Loose solvent tubes, 1.6 mm in diameter, need a place along the top of a pump module's wet bay, where the user can lay them out of the way. In mm: x from the module's centre line, y forward from the bay's rear wall, z from the bench.

- Fixing: M3 threads in the wall at (x, z) = (−25, 171) and (54, 171), driven from the front.
- A flat roof lies at z 195, and reaches well forward of the wall.
- Tubes go in from the front by hand, and must not drop out by themselves.
- Liquid from a dripping tube must run off forward, into the pan below.
- Room: a label ends at x −92.5 and a degasser starts at x 67. A mixer cover below reaches z 172 as far as x −65, and a pump bracket z 167 from x −58 to 6.
- An electric socket with its plug sits in the wall below, from x 28.5 to 44.5, and must not be dripped on.
- The load is only the tubes' weight.
- Water, methanol, ethanol and acetonitrile; 2,000 a year.

The wall and the roof already give two sides of a channel, so the rail only adds a floor and a front lip. It is laser-cut from 1 mm stainless steel 304, which stands all four solvents, and folded twice, so that it runs up the wall, forward, and up again.

The lip ends at z 193 and leaves a gap of 2 mm under the roof. A 1.6 mm tube can be pushed in through it, but does not drop out by itself. Behind the lip the channel is 7 mm deep and 12 mm high.

Three openings, 13 mm wide, are cut through the fold between floor and lip, so that liquid can run off forward. None lies above the socket.

The floor is level, and its rear 2 mm round off toward the wall, where the joint is open: left so, liquid there would run down behind the rail and could reach the socket. When the rail is fitted, this groove is therefore filled over its whole length of 153 mm with neutral-cure silicone, which hardly swells in the four solvents, up to 1 mm above the floor at the wall. At both ends the bead turns forward across the floor to the lip, 1 mm high, as liquid could otherwise run off sideways there. That leaves it only the three openings. The bead is laid before the roof goes on, since a nozzle doesn't fit through the gap of 2 mm, and a rail that has been taken off needs a new one.

The lower edge lies at z 175.5, clear of the mixer cover. Two tabs, 12 mm wide, reach further down to the screws and end 0.5 mm above the pump bracket. Polishing breaks the edges that hands and tubes touch.

CAD program (build123d, mm):

```python
"""Top rail. The face of the bay's rear wall lies at y = 315 (BULKHEAD); x and z are the brief's."""

from math import radians, tan
from build123d import *

T, BEND_R = 1, 1
BULKHEAD = 315
RAIL_X, RAIL_Z, RAIL_OUT, RAIL_SLOTS, RAIL_SLOT, RAIL_SCREWS = (-91, 62), (175.5, 182, 193), 8, (-78, -38, 2), (13, 3, 3.5), [(-25, 171), (54, 171)]
Y = Vector(0, 1, 0)
Z = Vector(0, 0, 1)
CUT = Mode.SUBTRACT


def at(point, way=Z):
    """A frame whose z points along way, and whose y points up (for upright ways, to +y)."""
    up = Y if abs(Vector(way).Z) > 0.999 else Z
    return Location(Plane(point, up.cross(Vector(way)), way))


def block(x, y, z, mode=Mode.ADD):
    with Locations((sum(x) / 2, sum(y) / 2, sum(z) / 2)):
        Box(*(abs(b - a) for a, b in (x, y, z)), mode=mode)


def rod(point, way, d, length, mode=Mode.ADD, draft=0):
    low = (Align.CENTER, Align.CENTER, Align.MIN)
    with Locations(at(point, way)):
        if draft:
            Cone(d / 2, d / 2 - length * tan(radians(draft)), length, align=low, mode=mode)
        else:
            Cylinder(d / 2, length, align=low, mode=mode)


def folded(plane, width, *line):
    """Sheet along a centre line, bent at its corners."""
    with BuildSketch(plane) as section:
        with BuildLine():
            FilletPolyline(*line, radius=BEND_R + T / 2)
        trace(line_width=T)
    extrude(section.sketch, width / 2, both=True)


def rail_form():  # when it is fitted, silicone fills the groove between its rear fold and the wall, and dams the floor's ends
    back, front, floor = BULKHEAD + T / 2, BULKHEAD + RAIL_OUT - T / 2, RAIL_Z[1] + T / 2
    with BuildPart() as rail:
        folded(Plane.YZ.offset(sum(RAIL_X) / 2), RAIL_X[1] - RAIL_X[0], (back, RAIL_Z[0]), (back, floor), (front, floor), (front, RAIL_Z[2]))
        for x, z in RAIL_SCREWS:
            block((x - 6, x + 6), (BULKHEAD, BULKHEAD + T), (z - 3.5, RAIL_Z[0] + 1))
            rod((x, BULKHEAD, z), Y, 3.4, T, CUT)
    return rail.part


w, under, up = RAIL_SLOT
with BuildPart() as rail:
    add(rail_form())
    for x in RAIL_SLOTS:
        block((x - w / 2, x + w / 2), (BULKHEAD + RAIL_OUT - under, BULKHEAD + RAIL_OUT), (RAIL_Z[1], RAIL_Z[1] + up), CUT)

result = rail.part
```
